- What it does: four of these gears share the output torque of a robot's shoulder reducer, between a central sun and a fixed ring.
- Sun: module 1, 16 teeth, 20°, hardened. Ring: 48 internal teeth.
- Each gear runs on a fixed, hardened 5 mm pin; the pins lie on a 32 mm circle.
- Along the axis from the drum's datum: a turning disc ends at 10.6 mm and a hub face stands at 21.9. The sun's teeth end at 21.0; the pins begin at 11.0.
- Tooth load on each mesh: 142 N in work, 250 N when the overload clutch slips. The pin carries twice that.
- Speed on the pin: 7.5 rpm at most, in stiff grease.
- Play at the joint must be low.
- 80 a year.

A 32 mm pin circle puts each planet 16 mm from the sun's axis, so it has 16 teeth of module 1. I use nearly all the axial room: 11 mm of width in 11.3 mm, of which 10.2 mm meshes with the sun.

Contact stress decides the material. With 142 N on two 16 mm gears it comes to about 600 MPa, and about 800 MPa when the clutch slips. Soft C45 would pit, so the gear is turned, hobbed, hardened and then ground in the bore. Root bending is only about 80 MPa at 250 N.

At 7.5 rpm a plain bore on the pin is enough. The pin's 500 N at overload gives 500/(5 × 10.8) = 9 MPa. The bore is 5.03 mm, which leaves room for grease without much rattle. Between bore and tooth roots there are 4.2 mm of steel. The teeth are thinned by only 0.025 mm, since backlash here goes straight to the arm.

The model, in CadQuery:

```python
"""Shoulder slow planet."""

import math
import cadquery as cq

EDGE = 0.3  # chamfer on turned edges
PRESSURE_ANGLE = 20
DRUM_BACKLASH = 0.025  # modules, off each gear's teeth
MODULE = 1
PIN = 5
PLANET_TEETH = 16
SECOND_STAGE = (10.8, 21.8)
PLANET_PLAY = 0.03


def polar(radius, angle):
    return radius * math.cos(math.radians(angle)), radius * math.sin(math.radians(angle))


def half_tooth(module, teeth, radius, thinner):
    """Half the angle that an involute tooth takes at that radius."""
    pitch = module * teeth / 2
    base = pitch * math.cos(math.radians(PRESSURE_ANGLE))
    involute = lambda r: math.tan(a := math.acos(min(base / r, 1))) - a
    return math.degrees(module * (math.pi / 2 - thinner) / (2 * pitch) + involute(pitch) - involute(radius))


def toothed(workplane, teeth, flank):
    """An outline with a tooth on +X; flank: (radius, half angle) from root to tip, three points to an arc."""
    step = 360 / teeth
    (root, foot), (tip, land) = flank[0], flank[-1]
    outline = workplane.moveTo(*polar(root, -foot))
    for k in range(teeth):
        side = [[polar(r, k * step + way * a) for r, a in flank[::-way]] for way in (-1, 1)]
        run = [*side[0], polar(tip, k * step), *side[1], polar(root, (k + 0.5) * step), polar(root, (k + 1) * step - foot)]
        for i in range(1, len(run), 2):
            outline = outline.threePointArc(run[i], run[i + 1])
    return outline.close()


def gear_flank(module, teeth, thinner):
    pitch = module * teeth / 2
    root, start = pitch - 1.25 * module, pitch - min(0.85, 0.3 + teeth / 100) * module
    angle = lambda r, flare=0: (r, half_tooth(module, teeth, r, thinner) + math.degrees(flare * module / r))
    foot = min(angle(start, 0.36)[1], 172 / teeth)
    return [(root, foot), (root + 0.25 * module, angle(start, 0.08)[1]), angle(start), angle(pitch + 0.25 * module), angle(pitch + module)]


low, high = SECOND_STAGE
tip = MODULE * PLANET_TEETH / 2 + MODULE
bore = (PIN + PLANET_PLAY) / 2

# Turned envelope: the bore with its chamfers, and the cones that chamfer the tooth tips
envelope = (
    cq.Workplane("XZ")
    .polyline([
        (bore + EDGE, low),
        (tip - EDGE, low),
        (tip + 1, low + EDGE + 1),
        (tip + 1, high - EDGE - 1),
        (tip - EDGE, high),
        (bore + EDGE, high),
        (bore, high - EDGE),
        (bore, low + EDGE),
    ])
    .close()
    .revolve(360, (0, 0), (0, 1))
)

result = (
    toothed(cq.Workplane("XY", origin=(0, 0, low)), PLANET_TEETH, gear_flank(MODULE, PLANET_TEETH, DRUM_BACKLASH))
    .extrude(high - low)
    .intersect(envelope)
)
```
